Between the rover's two seats stands an upright frame that ties floor and rear wall together and carries what the crew hold on to. This is its lower part.

Datum: the tunnel's top, at the frame's front foot; lengths run aft.

- It stands on the tunnel from 0 to 292 mm, on the seat deck (25 mm up) from 312 to 868, and on a ledge (218 up) from 910 to 1,162.
- The rear wall leans forward from 1,194 mm at the ledge through 1,098 at 520 up to 1,055 at 645 up. The upper frame joins there, from 742 mm back.
- Armrest and console sit 430 mm up, from 168 mm ahead of the datum. They have M8 screws at -128, -33, 22 and 322 mm.
- Two 20 mm tether pins cross it 403 mm up, at 97 and 287 mm. Each may be pulled with 1 kN in any direction.

All joints to the cab are permanent. The crew wear pressure suits, which brush against the frame's open edges. Two a year; keep it light.

The edges follow the neighbours and the top takes screws, so I mill the frame from 25 mm 6061 plate. That thickness gives the M8 threads, 22 mm deep in the top edge, 8.5 mm of metal on each side. The foot edges follow tunnel, deck and ledge for welding. The rear edge meets the wall only from 520 mm up; at the ledge it stands 32 mm clear.

Two large windows take out weight where little load runs. In the upper rear corner a pocket 10 mm deep from each side leaves a 5 mm web.

The bar over the front window carries the tether pins. It is 58 mm deep and spans 620 mm. A 1 kN sideways pull in the middle bends it with 155 N m. At a pin hole 38 mm of depth remains, which gives 39 MPa. That is acceptable even for 6061 softened by welding.

A sharp milled edge can cut a glove or a suit, so the open edges of outline, windows and pockets are rounded to 1 mm. That leaves armrest and console a seat 23 mm wide. The foot, the pin holes and the edges that meet the wall and the upper frame stay square for welding. The foot's two steps lie between its welds; I round their edges to 1 mm with a file.

CAD program (CadQuery, mm):

```python
"""Lower centre frame, the lower of two plates. x runs aft, y up, and z across from the plate's middle; the brief's datum is at x = -262, y = 825."""

import math
import cadquery as cq

BOND = 0.1
SEAM = 0.06
SKIN_T = 2
DECK_Z = 850
LEDGE_Z = 1043
TUNNEL_Z = 825
HOOP_D = 45
HOOP_OFF = HOOP_D / 2 + BOND
KNEE_Z = 1345
TOP_Z = 2212
REAR_LINE = [(955, LEDGE_Z + 8), (862, KNEE_Z), (565, TOP_Z)]
FRAME_T, FRAME_SPLIT, FRAME_POCKET, CONSOLE_Z = 25, 1470, 10, 1255
WALL_LEAN = (REAR_LINE[1][0] - REAR_LINE[2][0]) / (TOP_Z - KNEE_Z)
WALL_KNEE, WALL_SPLIT = [(REAR_LINE[1][0] - (HOOP_OFF + SKIN_T + SEAM) * math.hypot(1, WALL_LEAN) - WALL_LEAN * (z - KNEE_Z), z) for z in (KNEE_Z, FRAME_SPLIT)]  # on the rear wall
LOWER_FRAME = [(-262, TUNNEL_Z), (30, TUNNEL_Z), (50, DECK_Z + SEAM, 12), (606, DECK_Z + SEAM, 30), (648, LEDGE_Z + SEAM, 40), (900, LEDGE_Z + SEAM), WALL_KNEE, WALL_SPLIT,
               (480, FRAME_SPLIT), (490, CONSOLE_Z, 150), (-402, CONSOLE_Z), (-360, 1050, 200)]
TETHER_PIN = (20, 120)
TETHER_PINS = [(-165, 1228), (25, 1228)]
FRAME_WINDOWS = [[(-295, 1197, 60), (-255, 950, 70), (170, 950, 90), (325, 1195, 60)], [(315, 1035, 20), (790, 1085, 20), (462, 1262, 30)]]
LOWER_POCKETS = [[(520, 1290, 20), (835, 1125, 20), (770, 1420, 20), (520, 1420, 20)]]
ARMREST_X = -90
ARMREST_SCREWS = (-150, 150)
CONSOLE_X = -355
CONSOLE_SCREWS = (-35, 60)
EDGE_ROUND = 1  # on the open edges that a glove or a suit meets


def line(corners, z=0):
    """A flat line through corners (x, y) or (x, y, radius), at height z."""
    chain = cq.Workplane("XY", origin=(0, 0, z))
    points = [cq.Vector(c[0], c[1]) for c in corners]
    for k, (p, corner) in enumerate(zip(points, corners)):
        start = p
        if len(corner) > 2:
            r = corner[2]
            a, b = (points[k - 1] - p).normalized(), (points[(k + 1) % len(points)] - p).normalized()
            half_angle = a.getAngle(b) / 2
            start = p + a * (r / math.tan(half_angle))
            middle = p + (a + b).normalized() * (r / math.sin(half_angle) - r)
            end = p + b * (r / math.tan(half_angle))
        chain = chain.lineTo(start.x, start.y) if k else chain.moveTo(start.x, start.y)
        if len(corner) > 2:
            chain = chain.threePointArc((middle.x, middle.y), (end.x, end.y))
    return chain


def plate(corners, start, end):
    """A plate with rounded corners between two heights."""
    return line(corners, start).close().extrude(end - start)


half = FRAME_T / 2
frame = plate(LOWER_FRAME, -half, half)
for start in (-half, half - FRAME_POCKET):
    for p in LOWER_POCKETS:
        frame = frame.cut(plate(p, start, start + FRAME_POCKET))
for w in FRAME_WINDOWS:
    frame = frame.cut(plate(w, -half, half))

welded = [line(LOWER_FRAME[:6]).wire().val(), line(LOWER_FRAME[6:9]).wire().val()]  # the foot, whose steps are rounded by file; the edges at the wall and the upper frame


def is_open(edge):
    middle = cq.Vertex.makeVertex(*edge.positionAt(0.5).toTuple())
    return min(w.distance(middle) for w in welded) > half + 1


frame = frame.faces("<Z or >Z").edges().filter(is_open).fillet(EDGE_ROUND)  # before the pin holes, which stay square

pins = cq.Workplane("XY", origin=(0, 0, -half)).pushPoints(TETHER_PINS).circle((TETHER_PIN[0] + BOND) / 2).extrude(FRAME_T)
screws = (
    cq.Workplane("XZ", origin=(0, CONSOLE_Z, 0))
    .pushPoints([(ARMREST_X + x, 0) for x in ARMREST_SCREWS] + [(CONSOLE_X + x, 0) for x in CONSOLE_SCREWS])
    .circle(8 / 2)
    .extrude(22)
)

result = frame.cut(pins).cut(screws)
```
